- Holds a drone's top deck 17.5 mm above the plate that it stands on. The screw holes in both are 3.2 mm.
- An M3 screw enters from below by 4.5 mm. Another enters from above by 5 mm at two of the places, and by 6 mm at the other two.
- Screws are drawn to 0.6 N m, about 1,000 N, with thread locker.
- The fitter holds the piece with two fingers while driving the lower screw.
- Signal leads run past on one side, their surface 3 mm from the piece's axis.
- Every gram counts. Used outdoors in dry weather.
- Quantity: 1,600 a year.

A round post turned from 6061-T6 bar suits 1,600 a year, and its ends come square to the threads.

The leads allow a radius of 3 mm, so the post is 5.5 mm across. Each end face then bears on a ring from the plate's 3.2 mm hole out to 4.9 mm, 10.8 mm², and the screw's 1,000 N puts 93 MPa on it, well inside the alloy's yield.

Threads run 7.5 mm deep from both ends, so even the 6 mm screw never bottoms. A 2.5 mm hole joins them and lets the post be drilled right through. The last 5 mm at each end keep full diameter and are knurled for the fingers. Between them the post slims to 4.8 mm, which saves a little mass. Both ends have a 0.3 mm chamfer.

The model, in OpenSCAD:

```openscad
// Short standoff.

$fn = 96;

SHORT_POST = 17.5;
POST_D = 5.5;
POST_WAIST_D = 4.8;
POST_GRIP = 5;
POST_THREAD = 7.5;
LEAD_IN = 0.3;
eps = 0.01;

// Two knurled ends and a slimmer waist.
function post_profile(length) =
    let (
        end = POST_D / 2,
        waist = POST_WAIST_D / 2,
        lower = [
            [end - LEAD_IN, 0],
            [end, LEAD_IN],
            [end, POST_GRIP],
            [waist, POST_GRIP + 1]
        ]
    )
    concat(lower, [for (i = [len(lower) - 1 : -1 : 0]) [lower[i][0], length - lower[i][1]]]);

module post(length) {
    difference() {
        rotate_extrude()
            polygon(concat([[0, 0]], post_profile(length), [[0, length]]));

        translate([0, 0, -eps])
            cylinder(d = 2.5, h = length + 2 * eps);

        for (z = [-eps, length - POST_THREAD])
            translate([0, 0, z])
                cylinder(d = 3, h = POST_THREAD + eps);
    }
}

post(SHORT_POST);
```
